Five push keys on a mower's console need soft tops that also keep rain off the circuit board below.
- The board's upper face is the datum. The console's inner face lies 7.5 mm above it, and the console is 2.5 mm thick.
- Five holes of 10.6 mm in one row, 15 mm apart.
- Under each hole is a push switch up to 2.8 mm high.
- On the console's inside a frame surrounds the row. Its opening is 18.4 x 76.4 mm, its wall is 1.4 mm thick, and it ends 2.75 mm above the board.
- Board and console are screwed together close to that frame.
- Outdoors, from frost to hot sun, used with wet fingers.
- 40,000 pieces a year.

One piece of pressed silicone serves as keys, springs and seal. It stays soft in frost and needs no other parts.

The seal comes first. A foot 3.2 mm thick runs round the mat, 2.2 mm wider than the body on each side, right under the frame. The frame leaves it 2.75 mm, so it is squeezed by 0.45 mm, or 14%. Water that enters round a key stays on top of the mat.

The body, 18 x 76 mm, fills the frame's opening with 0.2 mm to spare. It is hollow under a web 1.2 mm thick, which bends when a key is pressed. Each key is 10 mm across, so it has 0.3 mm all round in its hole, and it stands 2 mm proud of the console. Below it a 3.4 mm plunger ends 2.8 mm above the board, over the switch.

The part in CadQuery (millimetres):

```python
"""Keymat. Heights are those of the whole mower: the board's upper face, the brief's datum, lies at z = 190."""

import cadquery as cq

DRAFT = 1
FINE_DRAFT = 0.6  # ribs, bosses and hidden walls
WALL = 2.5
CONSOLE_TOP = 200
BUTTONS = [-30, -15, 0, 15, 30]
KEYMAT_FOOT = 3.2
BOARD_T = 1.6
CONSOLE_AT = (105, 0, 188.4)

KEYMAT_PLAN = (18, BUTTONS[-1] - BUTTONS[0] + 16, 3)  # width, length, corner radius

top, board = CONSOLE_TOP - WALL, CONSOLE_AT[2] + BOARD_T


def block(z0, z1, inset=0.0):
    """The keymat's plan at z0, moved inward by inset and narrowing toward z1 by its draft."""
    width, length, radius = KEYMAT_PLAN
    plan = cq.Sketch().rect(width - 2 * inset, length - 2 * inset).vertices().fillet(radius - inset)
    return cq.Workplane("XY", origin=(0, 0, z0)).placeSketch(plan).extrude(z1 - z0, taper=DRAFT)


mat = (
    block(board, top)
    .union(block(board, board + KEYMAT_FOOT, -2.2))
    .cut(block(board, top - 1.2, 1.5))
)

button = (
    cq.Workplane("XZ")
    .polyline([(0, top), (5, top), (4.9, top + 4.5), (0, top + 4.5)])
    .close()
    .revolve(360, (0, 0), (0, 1))
    .faces(">Z")
    .edges()
    .fillet(1.2)
)
for y in BUTTONS:
    mat = mat.union(button.translate((0, y, 0)))

posts = (
    cq.Workplane("XY", origin=(0, 0, board + 2.8))
    .pushPoints([(0, y) for y in BUTTONS])
    .circle(3.4 / 2)
    .extrude(top - board - 2.8, taper=-FINE_DRAFT)
)
mat = mat.union(posts)

result = mat
```
